This part joins two folding blades to a drone's motor, eight to a craft, 480 a year.

Datum is the motor's flat seat, with the shaft as axis. A 3.96 mm pilot stands 4 mm out of the seat. Two M3 threads lie 6 mm to either side of it.

The blades pivot 19 mm from the shaft, on opposite sides and parallel to it. Each root is 5 mm thick and 16 mm wide, rounded about a 6 mm eye, and must swing at least 90° each way. On each pivot there is a 0.5 mm slip washer below and above the root, then a spring washer pressed to 0.6 mm. A separate cap closes the top, with 6 mm sockets 1 mm deep over the pivots. An M3 screw holds it at each pivot, and the motor screws pass through it.

A blade weighs 19 g, centred 110 mm from the shaft, and turns at up to 5,800 rpm. Peak torque is 0.9 N m. Used outdoors.

The blade's pull rules: 0.019 x 0.110 x 607² = 770 N on each pivot.

I mill the pivot pins in one piece with the hub, from 7075. They are 5.95 mm thick with an M3 thread down the middle. Standing alone, a pin would bend at 770 x 3 / 19 = 120 MPa. It also reaches 1 mm into the cap's socket, so the cap takes part of the pull. Fillets of 0.38 mm ease the pin's root.

The base is 2.5 mm thick, 54 mm long and 16 mm wide. A block 21 mm long rises between the blades to 9.1 mm. That leaves 6.6 mm for root and washers, exactly their stack, so the cap's screws tighten on metal and the spring washer alone sets the friction.

The block clears each rounded root by 0.5 mm and stops the blade's flank after about 93°.

A 4 mm bore centres the hub on the pilot, and two 3.2 mm holes pass the motor screws. Pins, block and holes are cut in one set-up.

The part in FreeCAD (millimetres):

```python
"""Propeller hub."""

import FreeCAD as App
import Part
from FreeCAD import Vector

M3_CLEAR = 3.2
PROP_PILOT = 4
PROP_PITCH = 12
BLADE_PIVOT = 19
HUB_W = 16
HUB_T = 2.5
HUB_BLOCK = 21
HUB_PIN_D = 6
ROOT_T = 5
HUB_PLAY, HUB_SOCKET, HUB_FILLET = 0.05, 1, 0.38  # the pins are thinner than the blades' eyes, and reach so far into the cap
SLIP_WASHER = (14, 6.4, 0.5)
BOW_FITTED = 0.6
HUB_L, HUB_H = 2 * BLADE_PIVOT + HUB_W, HUB_T + ROOT_T + 2 * SLIP_WASHER[2] + BOW_FITTED
HUB_SCREWS = [(a * PROP_PITCH / 2, 0) for a in (1, -1)]
HUB_PINS = [(a * BLADE_PIVOT, 0) for a in (1, -1)]


def cylinders(points, d, z0, z1):
    return [Part.makeCylinder(d / 2, z1 - z0, Vector(x, y, z0)) for x, y in points]


def hub_outline():
    x, r = (HUB_L - HUB_W) / 2, HUB_W / 2
    return Part.Face(Part.Wire([
        Part.LineSegment(Vector(-x, -r, 0), Vector(x, -r, 0)).toShape(),
        Part.Arc(Vector(x, -r, 0), Vector(x + r, 0, 0), Vector(x, r, 0)).toShape(),
        Part.LineSegment(Vector(x, r, 0), Vector(-x, r, 0)).toShape(),
        Part.Arc(Vector(-x, r, 0), Vector(-x - r, 0, 0), Vector(-x, -r, 0)).toShape(),
    ]))


def hub_pins():
    return cylinders(HUB_PINS, HUB_PIN_D - HUB_PLAY, HUB_T, HUB_H + HUB_SOCKET)


def hub_block():
    return Part.makeBox(HUB_BLOCK, HUB_W, HUB_H - HUB_T, Vector(-HUB_BLOCK / 2, -HUB_W / 2, HUB_T))


def make_prop_hub():
    hub = hub_outline().extrude(Vector(0, 0, HUB_T))
    hub = hub.multiFuse([hub_block(), *hub_pins()]).removeSplitter()

    # the feet of the block and of the pins
    feet = [
        e for e in hub.Edges
        if abs(e.BoundBox.ZMin - HUB_T) < 1e-3 and abs(e.BoundBox.ZMax - HUB_T) < 1e-3
        and abs(e.CenterOfMass.y) < 1e-3
        and abs(e.CenterOfMass.x) < BLADE_PIVOT + HUB_PIN_D / 2
    ]
    hub = hub.makeFillet(HUB_FILLET, feet)

    holes = cylinders(HUB_PINS, 3, 0, HUB_H + HUB_SOCKET)
    holes += cylinders(HUB_SCREWS, M3_CLEAR, 0, HUB_H)
    holes += cylinders([(0, 0)], PROP_PILOT, 0, HUB_H)
    return hub.cut(holes)


result = make_prop_hub()
Part.show(result)
```
